We need the upright that carries the sensor head and operator's console on a driverless forklift, with the cables inside. Datum: the top of its foot plate, on the centreline, at the post's stern face; y runs forward.

The head's plate sits 896 mm up. Its M6 screws are at x = ±92, y = -14 and 78, and need room for their heads. The foot's M10 screws are at x = ±125, y = 3 and 118. Both plates have a cable opening of 110 × 40 mm centred at y = 34. A separate flat plate closes the front.

The console's two brackets stand on the stern face at x = ±55, between 200 and 450 mm up, and its cables enter through a 50 mm opening at 261 mm. A small holder on the left side takes two M4 screws, 563 mm up, at y = 32 and 60. Design for a 300 N push at the head. 300 a year.

The front has its own plate, so the post itself is a three-sided channel, folded from 4 mm S235. Two bends make it, and the flat blank carries all the holes.

The shape follows the screws. At the foot the channel is 210 mm wide and 128 mm deep, which leaves 12 mm to the heads of the M10 screws. The sides lean in by 2° and the front by 4°, so at the top it is 147 mm wide and 65 mm deep. The M6 heads there have 13 mm at the sides.

A 300 N push gives about 270 N m at the foot. Counting only the two sides, 2 × 4 × 128² / 6 = 21,800 mm³, so 12 MPa. Strength doesn't set the thickness; 4 mm gives the holder's M4 threads more than five turns without inserts. The stern face stays flat for the console's brackets.

CAD program (FreeCAD, mm):

```python
"""Post, drawn where it stands on the truck: the origin is on the floor under the load axle, and the brief's datum is at (0, -858, 1064)."""

import math
import FreeCAD as App
import Part
from FreeCAD import Vector

DECK_Z = 1052
POST_Y, POST_FRONT, POST_X, POST_TAPER, POST_LEAN, POST_T = -858, -730, 105, 2, 4, 4
POST_FOOT_T, POST_CAP_T, HEAD_Z = 12, 8, 1968
POST_Z = DECK_Z + POST_FOOT_T
POST_H = HEAD_Z - POST_CAP_T - POST_Z
CONSOLE_AT = (-880, 1425)
CONSOLE_DUCT = (-100, 50)
PENDANT_Y = -812
PENDANT_Z = 1677
HOLDER_SCREWS = [(-14, -50), (14, -50)]


def tan(angle):
    return math.tan(math.radians(angle))


def both(half):
    """A whole outline from its right half."""
    return [*half, *((-u, v) for u, v in reversed(half))]


def prism(points, direction):
    return Part.Face(Part.makePolygon(points + points[:1])).extrude(direction)


def post_half(z):
    return POST_X - (z - POST_Z) * tan(POST_TAPER)


def tapered_block(y, depth, more, inset, radius):
    """A block as wide as the post less the inset, with its two upright rear edges rounded."""
    side_inset = inset / math.cos(math.radians(POST_TAPER))
    corners = both([(post_half(z) - side_inset, z) for z in (POST_Z - more, top + more)])
    block = prism([Vector(x, y, z) for x, z in corners], Vector(0, depth, 0))
    uprights = [e for e in block.Edges
                if abs(e.CenterOfMass.y - y) < 0.01 and abs(e.CenterOfMass.x) > 1]
    return block.makeFillet(radius, uprights)


top = POST_Z + POST_H
room = tapered_block(POST_Y + POST_T, 200, 40, POST_T, POST_T + 1)
post = tapered_block(POST_Y, 150, 20, 0, 2 * POST_T + 1).cut(room)

profile = [(POST_Y - 5, POST_Z), (POST_FRONT, POST_Z), (POST_FRONT - POST_H * tan(POST_LEAN), top), (POST_Y - 5, top)]
post = post.common(prism([Vector(-2 * POST_X, y, z) for y, z in profile], Vector(4 * POST_X, 0, 0)))

# Console duct, through the rear wall
post = post.cut(Part.makeCylinder(CONSOLE_DUCT[1] / 2, 3 * POST_T,
                                  Vector(0, POST_Y - POST_T, CONSOLE_AT[1] + CONSOLE_DUCT[0]), Vector(0, 1, 0)))

# Holder screws, square to the tapered left flank
taper = math.radians(POST_TAPER)
outward = Vector(-math.cos(taper), 0, math.sin(taper))
upward = Vector(math.sin(taper), 0, math.cos(taper))
holder_at = Vector(-post_half(PENDANT_Z), PENDANT_Y, PENDANT_Z)
for u, v in HOLDER_SCREWS:
    start = holder_at + Vector(0, -u, 0) + upward * v + outward * POST_T
    post = post.cut(Part.makeCylinder(4 / 2, 3 * POST_T, start, outward * -1))

result = post
Part.show(result)
```
